- Anchors one chain of a hanging pot rack to the steel loop below it.
- Datum: the top of that loop, which is a band 54 mm across and 18 wide with its axis horizontal along x.
- The chain's end link is a finished, closed oval: wire 3.5, 49.5 x 20 outside, 13 wide inside. It can't be opened.
- The link must be free to rock front to back and to turn.
- Pull: 95 N, leaning 16 degrees from the vertical along x.
- It must not be able to work open in years of swinging.
- Kitchen steam; quantity 6,000 a year.

Since the link is closed, this part has to open. It is one turn of S355 wire, coiled and cut, twisted open to take the link and then pressed flat. The seam sits at the bottom, where the weld to the loop covers it, so the joint that could work open is gone.

It stands upright along x, in the plane of the chain's lean, and the link rocks front to back on its wire. At 34 mm outside it is 27 inside, which gives a link 20 wide room to turn.

Wire of 3.5 mm bends under the pull to about 95 x 15.25 / π / 4.2 = 110 MPa, curvature aside. That is a third of the 355 MPa yield.

The model, in CadQuery:

```python
"""Ring, upright along x; the origin is its centre, 17 above the top of the loop."""

import cadquery as cq

RING_D, RING_WIRE = 34, 3.5

result = (
    cq.Workplane("XY")
    .center((RING_D - RING_WIRE) / 2, 0)
    .circle(RING_WIRE / 2)
    .revolve(360, (-(RING_D - RING_WIRE) / 2, 0), (-(RING_D - RING_WIRE) / 2, 1))
)
```
